This is the backbone of a crawler's left track, inside the belt. Positions are x forward from the machine's middle and heights from the ground. Rollers 160 mm wide reach up to 195 mm; their mounting strips end at 173. Two 80 mm square arms come from inboard at height 315: one at x = -575 passes right through, one at x = 475 stops inside. The end plate behind the beam is at x = -730. A 380 mm idler, 88 mm wide over its shoulders, turns at x = 1,020, height 270. It can move back 85 mm, between slides whose outer faces are 228 mm apart and need support to x = 1,100. A grease valve at x = 237, height 270, is reached from outside. Belt tension puts up to 94 kN of compression along the beam. Fifty a year, in mud.

The rollers stand higher than their mounting strips, so the beam has to be open below. I bend it from one 10 mm sheet of S355MC, the cold-forming grade, since plain S355 may crack at the 12 mm inside radius. It becomes a channel 250 mm wide, 192 mm deep and 1,850 mm long. Its 230 mm inside width leaves the slides 1 mm a side.

The top's underside rests on the arms at 355 mm. Each arm opening is 80.6 mm wide and runs up through the bend; a hole ending there would distort on the brake. At the rear arm about 4,090 mm² remains, so 94 kN gives 23 MPa.

A 104 mm slot in the top, open at the nose, clears the idler's shoulders by 8 mm a side. It starts at x = 755, since the retracted rim comes back to about 765 at that height. The outer wall has a 116 x 70 mm window for the grease gun, with two M8 threads for a cover. Holes of 16 mm in the nose take plug welds for the slides' rails.

The part in OpenSCAD (millimetres):

```openscad
// Left beam.

$fn = 96;
eps = 0.01;

PLATE = 10;
SLIDE_Z = 315;  // the height of the arms' axes
CHANNEL = 90;
CHANNEL_PITCH = CHANNEL + PLATE;
STAGGER = CHANNEL_PITCH / 2;  // the left track's arms lie so far back, the right track's so far forward
HOUSING_X = 525;
ARM = 80;
BEAM_WIDTH = 250;
BEAM_BEND_R = 12;
BEAM_REAR = -730;
BEAM_TOP_END = 1080;
BEAM_NOSE = 1120;
NOSE_Z = 342;
NOSE_CHAMFER = 22;
BEAM_TOP = SLIDE_Z + ARM / 2 + PLATE;
WALL_W = BEAM_WIDTH / 2;
INSIDE_W = WALL_W - PLATE;
FLAT_W = INSIDE_W - BEAM_BEND_R;
ARM_PLAY = 0.6;
IDLER_SLOT_X = 755;
IDLER_SLOT_WIDTH = 104;
IDLER_SLOT_R = 20;
STRIP_THICK = 15;
RAIL_HEIGHT = 20;
RAIL_PLAY = 1;
PLUG_WELD_D = 16;
PLUG_WELDS_X = [850, 970];  // upper rail, lower rail
SIGHT_HOLE_D = 24;
SIGHT_HOLE = [906, 250];
VALVE_X = 237;
WINDOW = [116, 70];
ACCESS_SCREWS = 154;
CARCASS = 40;
TREAD_HEIGHT = 25;
ROLLER_D = 130;
ROLLER_Z = CARCASS + TREAD_HEIGHT + ROLLER_D / 2;
COLLAR_EAR = 28;
STRIP_Z = ROLLER_Z + COLLAR_EAR;
BEAM_BOTTOM = STRIP_Z + STRIP_THICK;
IDLER = [1020, 270];
SLIDE_HEIGHT = 70;
RAIL_DZ = (SLIDE_HEIGHT + RAIL_PLAY + RAIL_HEIGHT) / 2;

function arms_x(side) = [for (x = [-HOUSING_X, HOUSING_X]) x - side * STAGGER];

NOSE_HOLES = [
    [PLUG_WELDS_X[0], IDLER[1] + RAIL_DZ, PLUG_WELD_D],
    [PLUG_WELDS_X[1], IDLER[1] - RAIL_DZ, PLUG_WELD_D],
    [SIGHT_HOLE[0], SIGHT_HOLE[1], SIGHT_HOLE_D]
];
NOSE_OUTLINE = [
    [BEAM_TOP_END, NOSE_Z],
    [BEAM_NOSE - NOSE_CHAMFER, NOSE_Z],
    [BEAM_NOSE + eps, NOSE_Z - NOSE_CHAMFER - eps],
    [BEAM_NOSE + eps, BEAM_TOP + eps],
    [BEAM_TOP_END, BEAM_TOP + eps]
];
ACCESS_TAPS = [for (k = [-1, 1]) [VALVE_X + k * ACCESS_SCREWS / 2, IDLER[1]]];
ARM_NOTCH = ARM + ARM_PLAY;
ARM_NOTCH_Z = SLIDE_Z - ARM_NOTCH / 2;
side = 1;

rear_x = arms_x(side)[0];
front_x = arms_x(side)[1];
depth = BEAM_TOP - BEAM_BOTTOM;

module rounded_rectangle(width, height, r) {
    offset(r = r)
        square([width - 2 * r, height - 2 * r], center = true);
}

// bent channel, open at the bottom
module beam_profile() {
    translate([0, BEAM_BOTTOM])
        difference() {
            rounded_rectangle(BEAM_WIDTH, 2 * depth, BEAM_BEND_R + PLATE);
            rounded_rectangle(2 * INSIDE_W, 2 * (depth - PLATE), BEAM_BEND_R);
            translate([-WALL_W - eps, -depth - eps])
                square([BEAM_WIDTH + 2 * eps, depth + eps]);
        }
}

module nose_cuts() {
    rotate([90, 0, 0])
        linear_extrude(BEAM_WIDTH + 2 * eps, center = true) {
            polygon(NOSE_OUTLINE);
            for (h = NOSE_HOLES)
                translate([h[0], h[1]])
                    circle(d = h[2]);
        }
}

module idler_slot() {
    translate([BEAM_NOSE, 0, BEAM_TOP - PLATE - eps])
        linear_extrude(PLATE + 2 * eps)
            rounded_rectangle(2 * (BEAM_NOSE - IDLER_SLOT_X), IDLER_SLOT_WIDTH, IDLER_SLOT_R);
}

module arm_notch(x, wall) {
    translate([x, wall * WALL_W, ARM_NOTCH_Z + depth / 2])
        cube([ARM_NOTCH, 2 * (WALL_W - FLAT_W), depth], center = true);
}

// valve window and its cover's taps, in one wall
module access_cuts() {
    translate([0, side * WALL_W, 0])
        rotate([90, 0, 0])
            linear_extrude(WALL_W, center = true) {
                hull()
                    for (k = [-1, 1])
                        translate([VALVE_X + k * (WINDOW[0] - WINDOW[1]) / 2, IDLER[1]])
                            circle(d = WINDOW[1]);
                for (p = ACCESS_TAPS)
                    translate(p)
                        circle(d = 8);
            }
}

difference() {
    translate([BEAM_REAR, 0, 0])
        rotate([90, 0, 90])
            linear_extrude(BEAM_NOSE - BEAM_REAR)
                beam_profile();
    nose_cuts();
    idler_slot();
    arm_notch(rear_x, 1);
    arm_notch(rear_x, -1);
    arm_notch(front_x, -side);
    access_cuts();
}
```
